- Carries a robot's rotation reducer and its motor under the lift carriage.
- Datum: rotation axis, plate's top face; mm.
- Carriage: eight M8 threads on a 252 circle, the first at 22.5°.
- Reducer: body 185, flange on top, twelve M8 on a 203 circle. Reaction torque 1200 N m peak from the drive, and up to 1740 N m when the motor's brake drops in an emergency stop (7.8 N m x 2.5 x 89).
- Motor: on top, shaft down, 257.2 out at -45°; pilot 95, four M6 on a 115 circle. The belt runs underneath.
- Belt idler: M8 screw at (85, -127). Slip ring stay: M6 at (-83.4, 83.4).
- Cable clamp: upright face at y = -186, two M5 at x = -134 and -62.
- A cable chain hangs at x = -13 to 13, beyond y = -206.
- The drum's wall, with the screw ends inside it, begins at radius 352. Air, indoors.
- Yearly need: 12.

Reducer and motor share a belt, so one plate should hold both axes. I mill it from 20 mm 6061, with both pilot bores to H7 in one clamping; that fixes the belt's centre distance.

Round the reducer the plate is a 280 mm disc, which leaves 14 mm outside the carriage screws. These carry the torque, at worst the brake's: 1740 N m / 0.126 m / 8 = 1.7 kN each, which their clamping holds by friction. At a friction of 0.15 that takes 11.5 kN a screw. The robot's screws are stainless, and an M8 of class 70 gives only about 12, so these eight must be of class 80, which gives about 16. Their heads are sunk from below, clear of the belt. The reducer's screws thread straight into the plate.

Tangents run from the disc to a nose of 72 mm radius round the motor, which reaches 329 mm from the axis and so clears the drum. A lug on the front edge carries the cable clamp. A straight edge from lug to nose would come to about y = -207 at the chain and touch it, so I press a 25 mm radius hollow into the edge there.

The model, in build123d:

```python
"""Rotation plate. The origin lies on the rotation axis, 240 mm below the plate's top face."""

import math
from collections import namedtuple
from build123d import *

UP = (0, 0, 1)
DOWN = (0, 0, -1)
RIGHT = (1, 0, 0)
FRONT = (0, -1, 0)
BELOW = (Align.CENTER, Align.CENTER, Align.MAX)
CENTRE = [(0, 0)]


def polar(radius, angle, x=0, y=0):
    return x + radius * math.cos(math.radians(angle)), y + radius * math.sin(math.radians(angle))


def ring(circle, count, start=0, x=0, y=0):
    """Points evenly spaced on a bolt circle of that diameter."""
    return [polar(circle / 2, start + 360 * k / count, x, y) for k in range(count)]


def grid(xs, ys):
    return [(x, y) for x in xs for y in ys]


def plus_minus(size, middle=0):
    return middle - size, middle + size


Thread = namedtuple("Thread", "pitch core clear bore head key")
M = {3: Thread(0.5, 2.5, 3.4, 6.5, 5.5, 2.5), 4: Thread(0.7, 3.3, 4.5, 8, 7, 3), 5: Thread(0.8, 4.2, 5.5, 9.5, 8.5, 4), 6: Thread(1, 5, 6.6, 11, 10, 5),
     8: Thread(1.25, 6.8, 9, 14, 13, 6), 10: Thread(1.5, 8.5, 11, 17.5, 16, 8), 12: Thread(1.75, 10.2, 13.5, 20, 18, 10)}
C = 0.8  # lead-in chamfer on spigots and bores
Servo = namedtuple("Servo", "side length flange pilot circle m shaft reach key")
TURN_SERVO = Servo(100, 200, 10, 95, 115, 6, 24, 55, 8)
Belt = namedtuple("Belt", "pitch driven driver teeth width z idler along")
TURN_BELT = Belt(5, 80, 32, 162, 25, 200, 44, 154)
TAKE_UP = 2
IDLER_THROW = 4
BELT_BACK = 0.24


def pitch_radius(belt, teeth):
    return teeth * belt.pitch / (2 * math.pi)


def belt_span(belt):
    """The distance between the pulleys' axes."""
    large, small, length = pitch_radius(belt, belt.driven), pitch_radius(belt, belt.driver), (belt.teeth - TAKE_UP) * belt.pitch
    span = length / 3
    for _ in range(8):
        lean = math.asin((large - small) / span)
        span = (length - math.pi * (large + small) - 2 * lean * (large - small)) / (2 * math.cos(lean))
    return span


SKIRT_Z = 240
TURN_PLATE_T, TURN_PLATE_D, TURN_PLATE_NOSE, TURN_MOTOR_ANGLE = 20, 280, 72, -45
TURN_MOTOR = polar(belt_span(TURN_BELT), TURN_MOTOR_ANGLE)
TURN_PLATE_SCREWS = ring(252, 8, 22.5)
CYCLO_D = 185
CYCLO_SCREWS = ring(203, 12)
STAY = polar(118, 135)
CABLE_CLAMP = (84, 20, 23)
CABLE_CLAMP_SCREWS = grid(plus_minus(36), [0])
CABLE_LUG_X, CABLE_LUG_Y, CABLE_LUG_CORNER, CABLE_LUG_NOTCH = -98, -186, 6, (-20, -186, 25)  # the notch clears the chain: x, y and radius


def spots(points, level, way=UP):
    """Places on the face at that level which looks toward way. A point gives the two other coordinates, in the order x, y, z."""
    axis = [abs(k) for k in way].index(1)
    return [Location(Plane((*p[:axis], level, *p[axis:]), z_dir=way)) for p in points]


def turned(points, angles):
    """The points, repeated at each of these turns about the origin."""
    return [polar(math.hypot(x, y), math.degrees(math.atan2(y, x)) + a) for a in angles for x, y in points]


def shifted(points, *origins):
    return [(x + dx, y + dy) for dx, dy in origins for x, y in points]


def holes(places, d, depth):
    with Locations(*places):
        Cylinder(d / 2, depth, align=BELOW, mode=Mode.SUBTRACT)


def bored(places, d, depth):
    """A seat that locates something, with its lead-in."""
    holes(places, d, depth)
    with Locations(*places):
        Cone(d / 2, d / 2 + C, C, align=BELOW, mode=Mode.SUBTRACT)


def tapped(places, m, depth=None):
    """Blind threads, two diameters deep unless stated, with the tap drill running on below them."""
    holes(places, m, depth or 2 * m)
    holes(places, M[m].core, (depth or 2 * m) + 2.5 * M[m].pitch)


def counterbored(places, m, sink, depth):
    holes(places, M[m].clear, depth)
    holes(places, M[m].bore, sink)


def raise_up(sketch, low, high, mode=Mode.ADD):
    extrude(Pos(0, 0, low) * sketch, high - low, dir=UP, mode=mode)


def wraps(circles):
    """Counter-clockwise round circles (x, y, radius): each with the next, the normal where the outline reaches it, and the angle turned on it."""
    pairs = list(zip(circles, circles[1:] + circles[:1]))
    normals = [math.degrees(math.atan2(b[1] - a[1], b[0] - a[0]) - math.acos((a[2] - b[2]) / math.dist(a[:2], b[:2]))) for a, b in pairs]
    return [(a, b, before, (after - before) % math.copysign(360, a[2])) for (a, b), before, after in zip(pairs, normals[-1:] + normals, normals)]


def hull(*circles):
    """The outline of tangents and arcs round circles; one with a negative radius presses it in from outside."""
    with BuildSketch() as sketch:
        with BuildLine():
            for a, b, start, turn in wraps(circles):
                if a[2]:
                    CenterArc(a[:2], abs(a[2]), start + 180 * (a[2] < 0), turn)
                Line(polar(a[2], start + turn, *a[:2]), polar(b[2], start + turn, *b[:2]))
        make_face()
    return sketch.sketch


def belt_course(wheels):
    """The arcs and straights of a pitch line: length, wheel, normal at the start, angle turned."""
    return [part for a, b, start, turn in wraps(wheels)
            for part in ((a[2] * math.radians(turn), a, start, turn), (math.dist(*[polar(c[2], start + turn, *c[:2]) for c in (a, b)]), a, start + turn, 0))]


def belt_wheels(belt):
    """Driven pulley, idler and motor pulley, at the pitch line; the idler stands where it takes up the belt's length."""
    near, far = 0, belt.idler
    for _ in range(30):
        aside = (near + far) / 2
        wheels = [(0, 0, pitch_radius(belt, belt.driven)), (belt.along, -aside, -belt.idler / 2 - BELT_BACK * belt.pitch), (belt_span(belt), 0, pitch_radius(belt, belt.driver))]
        near, far = (aside, far) if sum(part[0] for part in belt_course(wheels)) > belt.teeth * belt.pitch else (near, aside)
    return wheels


def idler_at(belt, angle, origin, throw=0):
    """The idler's axis or, with its throw, its screw, for a belt that leaves the driven pulley at that angle."""
    x, y, _ = belt_wheels(belt)[1]
    return shifted(turned([(x - throw, y)], [angle]), origin)[0]


def clamp_screws(*clamps, z=0):
    return [clamp * screw for clamp in clamps for screw in spots(CABLE_CLAMP_SCREWS, z)]


LUG_CLAMP = Location(Plane((CABLE_LUG_X, CABLE_LUG_Y, SKIRT_Z - TURN_PLATE_T / 2), RIGHT, FRONT))


def turn_plate_outline():
    lug = [(x, CABLE_LUG_Y + CABLE_LUG_CORNER, CABLE_LUG_CORNER) for x in plus_minus(CABLE_CLAMP[0] / 2 - 2, CABLE_LUG_X)]
    return hull((0, 0, TURN_PLATE_D / 2), *lug, (*CABLE_LUG_NOTCH[:2], -CABLE_LUG_NOTCH[2]), (*TURN_MOTOR, TURN_PLATE_NOSE))


TURN_MOTOR_SCREWS = ring(TURN_SERVO.circle, 4, TURN_MOTOR_ANGLE + 45, *TURN_MOTOR)
TURN_PLATE_Z = SKIRT_Z - TURN_PLATE_T
TURN_IDLER = TURN_BELT, TURN_MOTOR_ANGLE, (0, 0)

with BuildPart() as part:
    raise_up(turn_plate_outline(), TURN_PLATE_Z, SKIRT_Z)
    bored(spots(CENTRE, SKIRT_Z), CYCLO_D, TURN_PLATE_T)
    bored(spots([TURN_MOTOR], SKIRT_Z), TURN_SERVO.pilot, TURN_PLATE_T)
    holes(spots(CYCLO_SCREWS + [idler_at(*TURN_IDLER, IDLER_THROW)], SKIRT_Z), 8, TURN_PLATE_T)
    holes(spots(TURN_MOTOR_SCREWS + [STAY], SKIRT_Z), 6, TURN_PLATE_T)
    counterbored(spots(TURN_PLATE_SCREWS, TURN_PLATE_Z, DOWN), 8, 8.5, TURN_PLATE_T)
    tapped(clamp_screws(LUG_CLAMP), 5, 14)

result = part.part
```
